This plate closes the front end of a sliding arm and carries the gripper. Datum: the middle of its lower edge at the rear face; y points to the rear, z up.
- Two 12 mm guide rods come from the rear at z 16 and 58, ends tapped M6. They must stay parallel.
- An air cylinder pushes through a joint with an M8 stud at z 96, with play for misalignment.
- Gripper bracket on the front face, 12 mm ahead of the rear one: M4 threads at (-10, 80) and (10, 70); blind 4 mm reamed holes at (10, 80) and (-10, 70) for locating pins.
- A cable carrier meets the side x = -18 with M4 screws at y -6, z 86 and 104.
- If the arm is driven down onto something, 230 N pushes up on the gripper, 61.5 mm ahead of the rear face. A stall sideways can bend each rod's end with about 26 N m.
- It travels 150 mm at 200 mm/s. Yearly need: 100.

A plain plate does it: 36 x 12 x 116, milled from 6061, with its four corners chamfered 2 mm.

The rods can slide singly in their bushings, so the load's lever bends both rod ends: 115 N x 61.5 mm = 7.1 N m each. I sink each rod 5 mm into a close socket and pull it home with an M6 screw through the 7 mm left in front. Levered over the rod's 6 mm radius, that is 1.2 kN on the screw. A stall sideways makes it 4.3 kN, still within an M6.

Both sockets are bored in one set-up, so the rods stay parallel. The M8 stud gets a 9 mm hole, so it can be lined up before its nut clamps it to the plate. From then on the play inside the joint keeps the cylinder from forcing the rods.

For the bracket there are two clearance holes and, on the other diagonal, two reamed ones: 4 mm for a dowel and 3 mm for the shank of a diamond pin. The pair locates the gripper without fighting over the hole distance. The carrier's threads go 8 deep into the side.

The model, in FreeCAD:

```python
"""Tool plate."""

import FreeCAD as App
import Part
from FreeCAD import Vector

LEFT = Vector(-1, 0, 0)
FRONT = Vector(0, -1, 0)
BACK = Vector(0, 1, 0)
PITCH = {3: 0.5, 4: 0.7, 5: 0.8, 6: 1, 8: 1.25}
TAP_DRILL = {3: 2.5, 4: 3.3, 5: 4.2, 6: 5, 8: 6.8}
CLEARANCE = {3: 3.4, 4: 4.5, 5: 5.5, 6: 6.6, 8: 9}
LEAD_IN = 0.5
SEAT_PLAY = 0.02
DOWEL_D = 4
DIAMOND_SHANK = 3
GUIDE_ZS = (274, 316)
GUIDE_D = 12
CYLINDER_Z = 354
TOOL_W = 36
TOOL_T = 12
TOOL_ZS = (258, 374)
GUIDE_SOCKET = 5
GRIP_Z = 322
BRACKET_SCREWS = [(-10, 16), (10, 6)]
BRACKET_DOWELS = [(-x, z) for x, z in BRACKET_SCREWS]
CARRIER_SCREW_ZS = (344, 362)


def hole(shape, normal, points, d, depth, lead_in=0):
    inward = normal * -1
    for point in points:
        shape = shape.cut(Part.makeCylinder(d / 2, depth, point, inward))
        if lead_in:
            shape = shape.cut(Part.makeCone(d / 2 + lead_in, d / 2, lead_in, point, inward))
    return shape


def seat(shape, normal, points, d, depth):
    return hole(shape, normal, points, d + SEAT_PLAY, depth, LEAD_IN)


def tapped_blind(shape, normal, points, m, depth):
    shape = hole(shape, normal, points, m, depth)
    return hole(shape, normal, points, TAP_DRILL[m], depth + 3 * PITCH[m])


def pin_seats(shape, normal, pair, thickness):
    """Reamed right through: the first holds an ISO 2338 dowel, the second a diamond pin's shank."""
    for point, d, lead_in in zip(pair, (DOWEL_D, DIAMOND_SHANK), (0.3, 0.2)):
        shape = hole(shape, normal, [point], d, thickness, lead_in)
    return shape


def make_tool_plate():
    """Rear face at y = 0."""
    spots = lambda y, zs, x=0: [Vector(x, y, z - TOOL_ZS[0]) for z in zs]
    plate = Part.makeBox(TOOL_W, TOOL_T, TOOL_ZS[1] - TOOL_ZS[0], Vector(-TOOL_W / 2, -TOOL_T, 0))
    plate = plate.makeChamfer(2, [e for e in plate.Edges if e.BoundBox.YLength > TOOL_T / 2])
    plate = seat(plate, BACK, spots(0, GUIDE_ZS), GUIDE_D, GUIDE_SOCKET)
    plate = hole(plate, BACK, spots(0, GUIDE_ZS), CLEARANCE[6], TOOL_T)
    plate = hole(plate, BACK, spots(0, [CYLINDER_Z]), CLEARANCE[8], TOOL_T)
    plate = hole(plate, BACK, [Vector(x, 0, GRIP_Z + z - TOOL_ZS[0]) for x, z in BRACKET_SCREWS], CLEARANCE[4], TOOL_T)
    plate = pin_seats(plate, FRONT, [Vector(x, -TOOL_T, GRIP_Z + z - TOOL_ZS[0]) for x, z in BRACKET_DOWELS], TOOL_T)
    plate = tapped_blind(plate, LEFT, spots(-TOOL_T / 2, CARRIER_SCREW_ZS, -TOOL_W / 2), 4, 8)
    return plate


result = make_tool_plate()
Part.show(result)
```
